The on-off switch of a battery toy sits behind a cover, and fingers need something to slide. Distances run inward from the cover's outer face.

The cover is 2.4 mm thick, with a window 4.8 mm wide and 7.8 mm long. The switch body's face is at 6.5 mm. From it a 3 mm square lever stands up to 3.5 mm and slides 3 mm along the window, 1.5 mm to each side of its middle. Two posts, 4.2 mm across, stand inside the cover 7.5 mm either side of that middle.

The toy is put down on a rim that stands about 0.85 mm out from the cover, and the switch must not be worked or loaded by that. Children must not be able to pull the piece out. 100,000 a year, please, in the toy's colour.

Nothing here carries load; the piece only has to follow the lever and stay in. ABS, moulded in the toy's colour, does that.

The part that fingers touch is 4.4 x 4 mm. It stands 0.6 mm out of the cover: enough to push, yet behind the rim. In the window it has 0.2 mm free on each side. At the ends 0.4 mm remains after the 3 mm travel, so the switch's own stops end the movement.

Inside, a flange of 5.6 x 7.4 mm is wider than the window by 0.4 mm on each side, so the knob can't be pulled out. Its length is set by the posts: at either end of travel 0.2 mm remains. The flange ends 1 mm short of the switch body.

A 3.15 mm square socket, 2 mm deep, takes the lever. Cover and switch trap the knob between them, so it needs no fastening.

The part in CadQuery (millimetres):

```python
"""Switch knob. It is captive between the cover and the switch.

z runs inward, and the cover's outer face lies at z = 0.9; CAP_Z holds the cover's two faces."""

import cadquery as cq

CAP_Z = (0.9, 3.3)
SWITCH_Z = 7.4
SWITCH_LEVER = 3
KNOB = (4.4, 4)


def rounded_block(length, width, radius, start, end):
    """A block with rounded upright edges, from one height to another."""
    return (
        cq.Workplane("XY", origin=(0, 0, start))
        .box(length, width, end - start, centered=(True, True, False))
        .edges("|Z")
        .fillet(radius)
    )


knob = rounded_block(*KNOB, 0.5, 0.3, CAP_Z[1] + 0.1)
flange = rounded_block(KNOB[0] + 1.2, KNOB[1] + 3.4, 0.5, CAP_Z[1] + 0.1, SWITCH_Z - 1)
lever = (
    cq.Workplane("XY", origin=(0, 0, SWITCH_Z - SWITCH_LEVER))
    .rect(SWITCH_LEVER + 0.15, SWITCH_LEVER + 0.15)
    .extrude(SWITCH_LEVER)
)

result = knob.union(flange).cut(lever)
```
